A coil spring on a 12 mm rod presses a soil disc into the ground. The rod slides lengthwise and also tilts a little as the disc's arm swings through 27 degrees. This part is the pivoting support that the rod passes through, square to the pivot's axis, and against which the spring's end seat pushes. It rests in two steel cheeks, each 6 mm thick and 46 mm apart, whose holes can be cut up to 26 mm. The spring's force reaches 1.9 kN. Soil and rain get everywhere and nobody greases it; four are fitted to the single machine built each year.

A cross-drilled round bar does both jobs: it turns in the cheeks and lets the rod slide through. I take 24 mm stainless 304, because rust would seize an ungreased pivot.

The hole for the rod is 12.3 mm, which leaves 0.3 mm to slide. It takes half of the bar's width, so the section beside it is the one to check. With 1.9 kN at the middle of a 52 mm span the moment is 25 N m, and the two remaining segments see 66 MPa at most.

The bar is 60 mm long, so it stands 1 mm proud of each cheek and bears on their full thickness. It needs no head, groove or clip, since the rod through its middle keeps it from sliding out. Both ends have a 1 mm chamfer for threading it through the cheeks. It is turned from bar and cross-drilled.

CAD program (build123d, mm):

```python
"""Trunnion."""

from functools import cache
from math import hypot
from build123d import *

CHEEK_GAP = 46
TRUNNION_D = 24
CUT = Mode.SUBTRACT


def outline(points, plane=Plane.XY):
    """A closed sketch through (x, y) or (x, y, corner radius)."""
    with BuildSketch(plane) as sketch:
        turn = sum(a[0] * b[1] - b[0] * a[1] for a, b in zip(points, [*points[1:], points[0]]))
        Polygon(*[p[:2] for p in points][::1 if turn > 0 else -1], align=None)
        for radius in sorted({p[2] for p in points if len(p) > 2 and p[2]}):
            corners = [p for p in points if p[2:] == (radius,)]
            fillet([v for v in sketch.vertices() if any(hypot(v.X - p[0], v.Y - p[1]) < 1e-4 for p in corners)], radius)
    return sketch.sketch


def oblong(x0, x1, y0, y1, r=0):
    return [(x0, y0, r), (x1, y0, r), (x1, y1, r), (x0, y1, r)]


def rod(d, start, end, mode=Mode.ADD):
    way = Vector(end) - Vector(start)
    with Locations(Plane(origin=start, z_dir=way)):
        Cylinder(d / 2, way.length, align=(Align.CENTER, Align.CENTER, Align.MIN), mode=mode)


def turned(profile, mode=Mode.ADD):
    """A profile of (radius, z), revolved about z."""
    revolve(outline(profile, Plane.XZ), Axis.Z, mode=mode)


def sleeve(inner, outer, z0, z1, edge=0):
    a, b = inner / 2, outer / 2
    turned([(a, z0), (b - edge, z0), (b, z0 + edge), (b, z1 - edge), (b - edge, z1), (a, z1)] if edge else oblong(a, b, z0, z1))


@cache
def make_trunnion():
    """Swivels in the cheeks; the spring rod slides through it and keeps it there."""
    with BuildPart() as p:
        sleeve(0, TRUNNION_D, -CHEEK_GAP / 2 - 7, CHEEK_GAP / 2 + 7, 1)
        rod(12.3, (-20, 0, 0), (20, 0, 0), CUT)
    return p.part


result = make_trunnion()
```
